The robot shows that it is running by a glowing drop on its white front cover, and you are designing the glowing part. Datum: body axis and floor.

The cover is a 3 mm ABS wall of about 232 mm outer radius there. Its opening is the outline round two circles: radius 17 at height 195 and radius 3 at height 223. A rounded groove in the cover begins just below, at about height 178. Behind the wall there is room back to 205 mm in front of the axis, where a tray's edge lies. Below height 177 the room ends at 222 mm, at the laser scanner's mount.

Six green wide-angle LEDs (120 degrees) sit on a board of 54 × 42 mm. It has two 2.7 mm holes, 44 mm apart, and they belong at height 202. Your part must hold that board. The light should look even and not as six dots. No load but fingers; 120 a year.

Lens, light diffuser and board holder are one piece here, printed solid in translucent PETG. A mould would not pay back at this number, and the print's layers help to scatter the light.

The drop is 0.3 mm smaller than the opening all round and stands 0.3 mm proud of the cover, following its curve. Behind it, a backing plate up to 54 mm square follows the inside of the wall with a 0.1 mm glue gap. It is bonded to the wall from inside, and the glue takes a finger's push.

Two 6 mm bosses carry the board 9 mm behind the plate. At that distance a 120 degree LED lights a patch about 2 × 9 × tan 60 = 31 mm wide, so neighbouring patches overlap. Each boss has a 1.8 mm pilot hole, 7 mm deep, for a 2.2 mm tapping screw.

The part in CadQuery (millimetres):

```python
"""Lamp lens."""

import math
import cadquery as cq

SIDES = (1, -1)  # left, right
PILOT = {2.2: 1.8, 2.9: 2.4}  # for tapping screws in printed plastic
GLUE_GAP = 0.1


def tan(degrees):
    return math.tan(math.radians(degrees))


WALL = 3
SKIRT_Z = (20, 95)
SKIRT_R = 246
DRUM_WAIST = (233.5, 175)
DRUM_TOP = (231, 265)
SCOOP_Y, SCOOP_Z, SCOOP_H, SCOOP_CORNER, SCOOP_FLARE, SCOOP_SWEEP, SCOOP_LIP = -191, 148, 34, 13, 4, 700, 10
LAMP_Z, LAMP_R, LAMP_TIP_Z, LAMP_TIP_R = 195, 17, 223, 3
LENS_BACK = -225
LENS_PLATE = (54, 54)
LAMP_BOARD_Y = -216
LAMP_BOARD_Z = 202
LAMP_SCREW_X = 22


def facing_front(y, z=0):
    """A workplane at the given y; its z runs toward the front."""
    return cq.Workplane("XZ", origin=(0, y, z))


def linked_circles(plane, first, second):
    """The outline round two circles, each (x, y, radius)."""
    (x1, y1, r1), (x2, y2, r2) = first, second
    way, spread = math.atan2(y2 - y1, x2 - x1), math.acos((r1 - r2) / math.hypot(x2 - x1, y2 - y1))

    def on(x, y, r, a):
        return x + r * math.cos(way + a), y + r * math.sin(way + a)

    return (
        plane.moveTo(*on(*first, spread))
        .threePointArc(on(*first, math.pi), on(*first, -spread))
        .lineTo(*on(*second, -spread))
        .threePointArc(on(*second, 0), on(*second, spread))
        .close()
    )


def drum_blank(inset=0):
    """The waisted drum without its scoop."""
    foot, waist, top = [(r - inset, z) for r, z in ((SKIRT_R, SKIRT_Z[1]), DRUM_WAIST, DRUM_TOP)]
    return (
        cq.Workplane("XZ")
        .moveTo(*foot)
        .threePointArc(waist, top)
        .lineTo(0, top[1])
        .lineTo(0, foot[1])
        .close()
        .revolve(360, (0, 0, 0), (0, 1, 0))
    )


def scoop_cutter(grow):
    """A flared groove with round corners that crosses the front on a flat arc."""
    depth, root = 75, SCOOP_H / 2 + grow
    half = [(SCOOP_Y + grow, root), (SCOOP_Y - depth, root + (depth + grow) * tan(SCOOP_FLARE))]
    points = [(y, SCOOP_Z + z) for y, z in half] + [(y, SCOOP_Z - z) for y, z in reversed(half)]
    section = cq.Sketch().polygon(points + points[:1]).vertices(">X").fillet(SCOOP_CORNER + grow).reset()
    axis_y = SCOOP_Y + SCOOP_SWEEP
    return (
        cq.Workplane("YZ")
        .placeSketch(section)
        .revolve(60, (axis_y, 0, 0), (axis_y, 1, 0))
        .rotate((0, axis_y, 0), (0, axis_y, 1), -30)
    )


def drum_body(inset=0):
    return drum_blank(inset).cut(scoop_cutter(inset)).edges("%BSPLINE").fillet(SCOOP_LIP - inset)


def drop_outline(plane, grow=0):
    return linked_circles(plane, (0, LAMP_Z, LAMP_R + grow), (0, LAMP_TIP_Z, LAMP_TIP_R + grow))


bosses = [(s * LAMP_SCREW_X, LAMP_BOARD_Z) for s in SIDES]
flange = (
    facing_front(LENS_BACK, LAMP_BOARD_Z)
    .rect(*LENS_PLATE)
    .extrude(SKIRT_R + LENS_BACK)
    .intersect(drum_body(WALL + GLUE_GAP))
)
lens = (
    drop_outline(facing_front(LENS_BACK), -0.3)
    .extrude(20)
    .intersect(drum_blank(-0.3))
    .union(flange)
    .union(facing_front(LAMP_BOARD_Y).pushPoints(bosses).circle(6 / 2).extrude(LAMP_BOARD_Y - LENS_BACK))
    .cut(facing_front(LAMP_BOARD_Y).pushPoints(bosses).circle(PILOT[2.2] / 2).extrude(7))
)

result = lens
```
